- The push rod of an electric cylinder, between ball nut and end fork. It pushes and pulls up to 1.07 kN.
- Datum: its lower end, clamped on a 2 mm flange above the nut.
- Nut: an M20 x 1 nose reaches 8 mm in. It's tightened with 15 N m.
- Fork: its neck seats 191 mm from the datum. Below that come a 4 mm pilot of 18.45, a 3 mm groove with a 16.5 floor, and 10 mm of M18 x 1. Also 15 N m, and it must be locked.
- Inside: a 12 mm screw with a 16.6 mm tip bush, which the rod slides over for 150 mm.
- Outside: a 25 mm bronze bush and a wiper with lips of 24.2 mm, pushed on over the upper end after the rod is in. With the rod right in, the outer lip is 182.2 mm from the datum, and must still bear on the running surface.
- The tube's air must reach the rod's inside just above the nut.
- Dusty surroundings; 180 a year.

Dust and a wiper call for a hard, smooth surface, so the rod is cold-drawn C45 tube, ground and hard chromed to 24.92 mm. The 17 mm bore passes the tip bush and leaves 4 mm of wall. Load hardly matters: the lower end face, the smallest section, keeps 116 mm² after its chamfers, or 9 MPa from peak thrust.

Both ends are threaded inside, M20 x 1 for the nut and M18 x 1 for the fork, so nothing stands proud of the running surface. Above the upper thread an 18.5 mm seat centres the fork.

The wiper goes on after the rod is in, over holes and flats that would cut it. The top 7 mm is therefore eased to 24 mm, below the lips' 24.2, behind a 15° lead-in. The full diameter ends 182.3 mm from the datum, so the outer lip still bears on it with the rod right in. That end carries two flats, 22 across, for the spanner, and three countersunk M2 holes whose set screws lock into the fork's groove.

Two 4 mm holes, 14.5 from the lower end, let the tube's air in. They're countersunk too.

The model, in FreeCAD:

```python
"""Rod."""

import math
import FreeCAD as App
import Part
from FreeCAD import Vector

STROKE = (-1, 149)  # the rod's travel from buffer to buffer, counted from where it is parked
LEAD_IN, EDGE = 0.5, 0.3
ROD_END = 410
ROD_SCREWS_AT = 404.5
LOWER_BUFFER_AT = 186
SLEEVE_D = 61
TUBE_SET = 2
TUBE_SET_L = 3
ROD_SETS = 3
ROD_D, ROD_PLAY, ROD_BORE = 25, 0.08, 17
ROD_END_D, ROD_END_L, ROD_LEAD, ROD_AF = 24, 7, 15, 22  # the end is eased behind a lead-in of that angle, so the seal passes clear of its holes and spanner flats
AIR_D = 4
AIR_AT = 14.5
HOLE_EDGE = 0.2  # the rod's cross holes are countersunk
RELIEF_W, RELIEF_OVER = 2, 0.4  # thread reliefs
CARRIER_FLANGE = 2
BUFFER_T = 10
ROD_PILOT = 18.5
ROD_PILOT_L = 4
ROD_GROOVE_W = 3
ROD_THREAD = 18
ROD_THREAD_L = 10
NUT_L = 26
NUT_THREAD = 20
NUT_NOSE = 10
NUT_BARE = 6
CARRIER_AT = LOWER_BUFFER_AT + BUFFER_T - STROKE[0]
NUT_AT = CARRIER_AT - NUT_BARE
ROD_AT = NUT_AT + NUT_L + CARRIER_FLANGE
ROD_L = ROD_END - ROD_AT
ROD_HOLES = [360 / ROD_SETS * k for k in range(ROD_SETS)]
ROD_FLATS, AIR_HOLES = (90, 270), (0, 180)


def polar(radius, angle, z=0.0):
    return Vector(radius * math.cos(math.radians(angle)), radius * math.sin(math.radians(angle)), z)


def radial(radius, angle, z):
    """A place on a round wall, with z pointing outward."""
    return App.Placement(polar(radius, angle, z), App.Rotation(Vector(0, 0, 1), polar(1, angle)))


def plain(diameter, start, end, chamfer=EDGE):
    return [(diameter, start, chamfer), (diameter, end, chamfer)]


ROD_SOCKET, ROD_EASED = ROD_L - ROD_PILOT_L - ROD_GROOVE_W, ROD_L - ROD_END_L
ROD_GROUND = ROD_EASED - (ROD_D - ROD_PLAY - ROD_END_D) / 2 / math.tan(math.radians(ROD_LEAD))
ROD_THREADS = [(0, NUT_NOSE - 1), (ROD_SOCKET - ROD_THREAD_L - 1, ROD_SOCKET)]
ROD_RELIEFS = [(NUT_THREAD + RELIEF_OVER, ROD_THREADS[0][1], ROD_THREADS[0][1] + RELIEF_W), (ROD_THREAD + RELIEF_OVER, ROD_THREADS[1][0] - RELIEF_W, ROD_THREADS[1][0])]
ROD_OUT = [(ROD_D - ROD_PLAY, 0, LEAD_IN), (ROD_D - ROD_PLAY, ROD_GROUND), (ROD_END_D, ROD_EASED), (ROD_END_D, ROD_L, EDGE)]
ROD_NUT_END = [(NUT_THREAD, 0, EDGE), (NUT_THREAD, ROD_RELIEFS[0][2]), (ROD_BORE, ROD_RELIEFS[0][2], LEAD_IN)]
ROD_FORK_SEAT = [(ROD_PILOT, ROD_SOCKET), (ROD_PILOT, ROD_L, EDGE)]
ROD_IN = [*ROD_NUT_END, (ROD_BORE, ROD_THREADS[1][0]), (ROD_THREAD, ROD_THREADS[1][0]), (ROD_THREAD, ROD_SOCKET), *ROD_FORK_SEAT]


def chamfered(corners):
    """The points of a closed profile in the XZ plane, with its chamfers cut."""
    spots = [Vector(corner[0] / 2, 0, corner[1]) for corner in corners]
    points = []
    for k, corner in enumerate(corners):
        size = corner[2] if len(corner) > 2 else 0
        if size:
            for way in (-1, 1):
                along = (spots[(k + way) % len(spots)] - spots[k]).normalize()
                points.append(spots[k] + along * size)
        else:
            points.append(spots[k])
    return points


def half_section(outside, inside=None):
    """The face that a turned piece is revolved from."""
    inside = inside or [(0, outside[0][1]), (0, outside[-1][1])]
    points = chamfered(outside + inside[::-1])
    return Part.Face(Part.makePolygon(points + points[:1]))


def turned(section):
    return section.revolve(Vector(0, 0, 0), Vector(0, 0, 1), 360)


def groove_section(groove, mouth):
    floor, start, end = groove
    return half_section(plain(max(floor, mouth), start, end, 0), plain(min(floor, mouth), start, end, 0))


def seat(diameter, depth, lead=EDGE):
    """A flat-bottomed bore under its mouth, with its lead-in."""
    return half_section([(diameter, -depth), (diameter, -lead), (diameter + 2 * lead, 0)])


def bore(shape, section, places):
    """Cuts the hole of that half section at each place."""
    cutter = turned(section)
    for place in places:
        shape = shape.cut(cutter.transformed(place.toMatrix()))
    return shape


def sunk_holes(shape, diameter, outside, depth, angles, z):
    return bore(shape, seat(diameter, depth, HOLE_EDGE), [radial(outside / 2, angle, z) for angle in angles])


def cut_flats(shape, across, angles, start, end):
    block = Part.makeBox(across, SLEEVE_D, end - start, Vector(across / 2, -SLEEVE_D / 2, start))
    for angle in angles:
        shape = shape.cut(block.rotated(Vector(0, 0, 0), Vector(0, 0, 1), angle))
    return shape


rod = turned(half_section(ROD_OUT, ROD_IN))
for relief in ROD_RELIEFS:
    rod = rod.cut(turned(groove_section(relief, ROD_BORE - 1)))
rod = cut_flats(rod, ROD_AF, ROD_FLATS, ROD_EASED, ROD_L)
rod = sunk_holes(rod, TUBE_SET, ROD_END_D, TUBE_SET_L + 1, ROD_HOLES, ROD_SCREWS_AT - ROD_AT)
rod = sunk_holes(rod, AIR_D, ROD_D, AIR_D + 1, AIR_HOLES, AIR_AT)

result = rod.removeSplitter()
Part.show(result)
```
